- Body of an upright oil diffusion pump. It holds the vacuum, and oil vapour condenses on its wall.
- Heights are from its lower end, angles anticlockwise from the exhaust.
- Inlet flange: 800 mm bore, seats at 1,586 mm.
- Boiler plate: 799.6 mm across, from 135 to 165 mm. Heaters hang below it and need air.
- Exhaust pipe: 168 mm, at 306 mm, 0°.
- Sight housing: 114 mm neck at 182 mm, −90°, ending 405 mm from the axis. Oil stands at 188 mm cold and 208 mm running.
- Two parallel 24.8 mm bosses at 1,530 mm, 70 mm either side of −84°.
- Gauge neck: 27.8 mm, at 1,530 mm, −135°.
- M16 cut-out: 150 mm, 37°. Conduit: 32 mm, at 85 mm, 104°.
- Water tubes outside, up to 69 mm apart, remove about 9 kW/m².
- Outside pressure 1 bar. 60 a year.

Heat decides the wall more than pressure does. Midway between tubes 69 mm apart, 10 mm of mild steel runs 9,000 × 0.0345² / (2 × 50 × 0.010) = 11 K warmer than at a tube; 5 mm would double that. Collapse is far off: 2.6 × 210,000 × (10/820)^2.5 / (1,421/820) = 5.2 MPa, about 50 bar, before ports are cut.

S235 plate is rolled and seam welded. The large ports are cut after rolling, so they stay round. The seam lies at 110°, clear of every opening.

The cylinder runs on 135 mm below the boiler plate, which saves a separate heater skirt. Six 8 mm holes air that space.

The sight housing needs a flat seat, so one is cut up to 5 mm into the wall. The 54 mm oil port inside it spans 165 to 219 mm: it starts level with the boiler floor and covers both oil levels.

CAD program (FreeCAD, mm):

```python
"""Shell."""

from math import sqrt

import FreeCAD as App
import Part
from FreeCAD import Vector

HEIGHT, BORE, WALL = 1600, 800, 10  # wall thickness
R_OUT = BORE / 2 + WALL
WELD_GAP = 0.2
SEAM_AZ = 110
INLET_T = 24
INLET_SOCKET = 10
SHELL_H = HEIGHT - INLET_T + INLET_SOCKET
FLOOR_Z = 165
BOILER_T = 30
UNDER_Z = FLOOR_Z - BOILER_T
VENT_D, VENT_Z, VENT_AZ = 8, 128, range(2, 360, 60)  # they air the heater room
GAUGE_AZ = -135
GAUGE_Z = 1530
GAUGE_D = 28
PIPE_D = 168
FORE_Z = 306
FEED_AZ = -84
FEED_Z = 1530
FEED_X = 70
BOSS_D = 24.8
SIGHT_AZ, SIGHT_Z, SIGHT_SEAT = -90, 182, 405
NECK_D = 114
OIL_PORT_D = 54
OIL_PORT_Z = FLOOR_Z + OIL_PORT_D / 2
LEAD_Z = 85
JUNCTION_AZ = 104
SWITCH_AZ = 37
CONDUIT_D = 32
SIGNAL_D = 16
PROBE_Z = UNDER_Z + BOILER_T / 2


def radial(az, z, d, r=R_OUT - 3 * WALL, x=0):
    """A cutter for a wall: it points outward from r, x to the side."""
    cutter = Part.makeCylinder(d / 2, 4 * WALL, Vector(r, x, z), Vector(1, 0, 0))
    return cutter.rotated(Vector(0, 0, 0), Vector(0, 0, 1), az)


def ring(bore, outside, height):
    return Part.makeCylinder(outside / 2, height).cut(Part.makeCylinder(bore / 2, height))


SHELL_HOLES = [radial(az, VENT_Z, VENT_D) for az in VENT_AZ] + [
    radial(GAUGE_AZ, GAUGE_Z, GAUGE_D),
    radial(JUNCTION_AZ, LEAD_Z, CONDUIT_D + 1),
    *[radial(FEED_AZ, FEED_Z, BOSS_D + WELD_GAP, x=x) for x in (-FEED_X, FEED_X)]]

shell = ring(BORE, 2 * R_OUT, SHELL_H).rotated(Vector(0, 0, 0), Vector(0, 0, 1), SEAM_AZ)
shell = shell.cut(radial(0, FORE_Z, PIPE_D + 2 * WELD_GAP))
shell = shell.cut(radial(SIGHT_AZ, SIGHT_Z, NECK_D + 2 * WELD_GAP, r=SIGHT_SEAT))
shell = shell.cut(radial(SIGHT_AZ, OIL_PORT_Z, OIL_PORT_D))
for hole in SHELL_HOLES + [radial(SWITCH_AZ, PROBE_Z, SIGNAL_D)]:
    shell = shell.cut(hole)

result = shell
Part.show(result)
```
